Both ends of our kiosk have a double door in an opening 1800 mm wide and 1700 high. We need the post in the middle, on which both leaves close. Busbars up to 1760 mm long go in at one end, so the post is fitted after them and must come out again.

The leaves' free edges are 110 mm apart. Each carries a seal that lies 4 to 18 mm in from its edge and presses on the plane of the wall's outer face. Floor and header each offer one M8 thread on the post's centre line, 26 mm inward from that face.

The latch's catch sits on the post 934 mm above the floor. Wind suction of 800 Pa pulls each 880 x 1790 mm leaf with 1260 N; half of that from both leaves, 1260 N in all, reaches the catch. With the doors shut, nothing may be undone from the street. Quantity: 240 a year.

A removable post has to be stiff but open to a spanner from inside. I fold it as a shallow tray from 3 mm S355, laser-cut: 160 mm wide, 1697 high and 40 deep, with the open side toward the kiosk.

The width gives each leaf a lap of 25 mm. The outer bend takes 6 mm of that, which leaves 19 mm flat, and the seal needs 18.

The tray's top and bottom are folded in too. Each has one 9 mm hole, 26 mm behind the face, for an M8 bolt into header or floor. The bolt heads sit inside the tray, so closed doors cover them. With two bolts out, the full 1800 mm is free. A post exactly as high as its opening would have no play to go in or come out, so this one is 3 mm shorter, and 3 mm of shims fill the gap under the header. They are as wide as the post, and slotted from the kiosk's side for the upper bolt; otherwise rain or a wire could get in from the street between the leaves. With the doors open they slide in from the street, round the loose bolt, which then clamps them.

Suction on the catch bends the post with 1260 x 0.934 x 0.763 / 1.697 = 529 Nm. Its section modulus is about 2690 mm³, so the inner edges see 197 MPa. S235 would leave little margin; S355 leaves a factor of 1.8.

CAD program (CadQuery, mm):

```python
"""Gable mullion, lying face up: z = 0 is the plane of the wall's outer face, -z points into the kiosk, and y runs up the post from its mid-height."""

import cadquery as cq

PLATE = 3
POST_H = 1700  # height of the opening
PLAY = 3  # lets the post in and out; shims under the header fill it
SILL_LINE = 26  # bolt holes for floor and header, from the wall's outer face
MULLION_D, MULLION_LAP = 40, 25
GABLE_GAP = 110
CLEAR = {5: 5.5, 6: 6.6, 8: 9, 10: 11, 12: 13.5, 16: 18.5, 20: 21, 30: 31}


def fold(plane, across, depth, thick, width):
    """A folded strip whose section lies in the plane, half its width to each side."""
    edge = across / 2
    bend = 2 * thick  # outside radius; the inside radius is one thickness
    return (
        cq.Workplane(plane)
        .moveTo(-edge, -depth)
        .lineTo(-edge, -bend)
        .tangentArcPoint((bend, bend))
        .lineTo(edge - bend, 0)
        .tangentArcPoint((bend, -bend))
        .lineTo(edge, -depth)
        .lineTo(edge - thick, -depth)
        .lineTo(edge - thick, -bend)
        .tangentArcPoint((-thick, thick))
        .lineTo(bend - edge, -thick)
        .tangentArcPoint((-thick, -thick))
        .lineTo(thick - edge, -depth)
        .close()
        .extrude(width / 2, both=True)
    )


def tray(width, height, depth, thick):
    """A sheet with its face on z = 0 and four edges folded down."""
    sides = fold("XZ", width, depth, thick, height - 4 * thick)
    ends = fold("YZ", height, depth, thick, width - 4 * thick)
    return sides.union(ends)


gap = GABLE_GAP

part = tray(gap + 2 * MULLION_LAP, POST_H - PLAY, MULLION_D, PLATE)
hole = (
    cq.Workplane("XZ")
    .center(0, -SILL_LINE)
    .circle(CLEAR[8] / 2)
    .extrude(POST_H, both=True)
)

result = part.cut(hole)
```
